An underwater vehicle stands on two upright side plates, which tie its floor, deck, float and vertical thrusters together. We need 100 a year. Dimensions are in mm from the vehicle's middle (y) and the ground (z).
- Floor: 10 thick, z 5 to 15, with M5 screws into its edge at y ±35 and ±208.
- Deck: 10 thick, z 182 to 192, with M5 at y ±65, ±190 and ±245. Its edge is cut away from y 75 to 175 on both sides of the middle.
- Floor and deck reach 1.5 past the plate's inner face.
- Thruster feet: 32 x 16, flat against the inner face, centred at y ±125, z 214 and 183. Each takes two M5, 20 apart along y. Thrust is 50 N up or down, 54 from the face.
- Float: M5 pairs, 20 apart, at y 0 and ±214, z 203. Its ends stand at y ±256 up to z 254, then slope to ±178 at z 303. The plate covers them.
- Water must pass freely sideways. Bare hands lift the vehicle here.

Water has to pass, and hands hold the edges. I rout the plate from 8 mm HDPE, cut ten windows in it and round every outer edge to 2 mm. It is 520 long and 305 high, its upper corners follow the float's slopes, and its lower corners rise 28 mm.

Fingers that reach through a window or over the top curl round the edges on the inner face, and sharp edges there would hurt them under the vehicle's weight. So I chamfer the inner edges of the windows and of the plate's whole outline by 1 mm; more would cut into the seat of the lower thruster feet, which starts 1 mm above the large windows.

Grooves 10.5 wide and 1.5 deep carry floor and deck, so the screws don't take the weight in shear alone. The deck's groove stops from y 85 to 165, because the lower thruster feet need a flat face at that height.

A thruster's 50 N at 54 mm makes 2.7 N m. Feet 31 mm apart turn that into 87 N, or 44 N a screw. All 24 holes are plain 5.5 mm clearance holes; the threads are in the neighbours, since HDPE holds them poorly. Between the large lower windows and the plate's ends, posts 22 mm wide remain.

The part in CadQuery (millimetres):

```python
"""Side plate. x fore and aft, y up, the inner face on z = 0."""

import cadquery as cq

SIDES = (-1, 1)
CLEAR = {2: 2.4, 2.5: 2.9, 3: 3.4, 4: 4.5, 5: 5.5, 6: 6.6, 8: 9}  # clearance holes, ISO 273 medium
LENGTH = 520
HEIGHT = 305
SIDE_T, SIDE_ROUND = 8, 2
SIDE_BREAK = 1  # inner edges, for the fingers; more would cut into the lower thruster feet's seat
PLATE_T = 10  # deck and bottom plate
DECK_Z, BOTTOM_Z = 182, 5  # their undersides
DECK_TOP = DECK_Z + PLATE_T
DADO_DEEP, DADO_WIDE, DADO_R, DADO_LAND = 1.5, 10.5, 3.2, 80  # grooves that carry deck and bottom plate, stopped behind the lift thrusters
DECK_SCREWS, BOTTOM_SCREWS = (-245, -190, -65, 65, 190, 245), (-208, -35, 35, 208)
PAIR = 20  # pitch of the screw pairs in thruster feet and float anchors
SIDE_HALF = [(222, 0, 25), (LENGTH / 2, 28, 25), (LENGTH / 2, 258, 20), (187, HEIGHT, 25)]
SIDE_WINDOWS = [
    [(180, 224, 8), (244, 224, 8), (244, 250, 8), (194, 284, 8), (180, 284, 8)],
    [(96, 252, 12), (168, 252, 12), (168, 286, 12), (96, 286, 12)],
    [(28, 224, 10), (82, 224, 10), (82, 286, 10), (28, 286, 10)],
    [(58, 22, 10), (208, 22, 25), (238, 46, 25), (238, 174, 15), (12, 174, 8)],
    [(6, 22, 5), (39, 22, 5), (6, 140, 3.5)],  # slit in the A-strut
]
WELL_Y = 125
ANCHOR_Y = (-214, 0, 214)
ANCHOR_H = 22
LIFT_Z = 214
LIFT_CLAMPS = (0, -31)


def outline(points):
    """A sketch through points (x, y, corner radius)."""
    corners = [(x, y) for x, y, _ in points]
    sketch = cq.Sketch().polygon(corners + corners[:1])
    for x, y, radius in points:
        sketch = sketch.reset().vertices(cq.selectors.NearestToPointSelector((x, y, 0))).fillet(radius)
    return sketch.reset()


def mirrored(points):
    return [(-x, *rest) for x, *rest in reversed(points)]


THRUSTER_SCREWS = [(sy * WELL_Y + s * PAIR / 2, LIFT_Z + z) for sy in SIDES for z in LIFT_CLAMPS for s in SIDES]
ANCHOR_SCREWS = [(y + s * PAIR / 2, DECK_TOP + ANCHOR_H / 2) for y in ANCHOR_Y for s in SIDES]
FRAME_SCREWS = [(y, DECK_Z + PLATE_T / 2) for y in DECK_SCREWS] + [(y, BOTTOM_Z + PLATE_T / 2) for y in BOTTOM_SCREWS]
DADO_ENDS = [LENGTH / 2 + 8, WELL_Y + DADO_LAND / 2, WELL_Y - DADO_LAND / 2]
DADOS = [(-DADO_ENDS[0], DADO_ENDS[0], BOTTOM_Z), (-DADO_ENDS[0], -DADO_ENDS[1], DECK_Z), (-DADO_ENDS[2], DADO_ENDS[2], DECK_Z), (DADO_ENDS[1], DADO_ENDS[0], DECK_Z)]

plate = cq.Workplane("XY").placeSketch(outline(SIDE_HALF + mirrored(SIDE_HALF))).extrude(SIDE_T)
for window in SIDE_WINDOWS:
    for points in (window, mirrored(window)):
        plate = plate.cut(cq.Workplane("XY").placeSketch(outline(points)).extrude(SIDE_T))
plate = plate.faces(">Z").edges().fillet(SIDE_ROUND)
plate = plate.faces("<Z").edges().chamfer(SIDE_BREAK)

for start, end, z in DADOS:
    dado = (
        cq.Workplane("XY", origin=((start + end) / 2, z + PLATE_T / 2, 0))
        .rect(end - start, DADO_WIDE)
        .extrude(DADO_DEEP)
        .edges("|Z")
        .fillet(DADO_R)
    )
    plate = plate.cut(dado)

screws = (
    cq.Workplane("XY")
    .pushPoints(FRAME_SCREWS + THRUSTER_SCREWS + ANCHOR_SCREWS)
    .circle(CLEAR[5] / 2)
    .extrude(SIDE_T + 1)
)

result = plate.cut(screws)
```
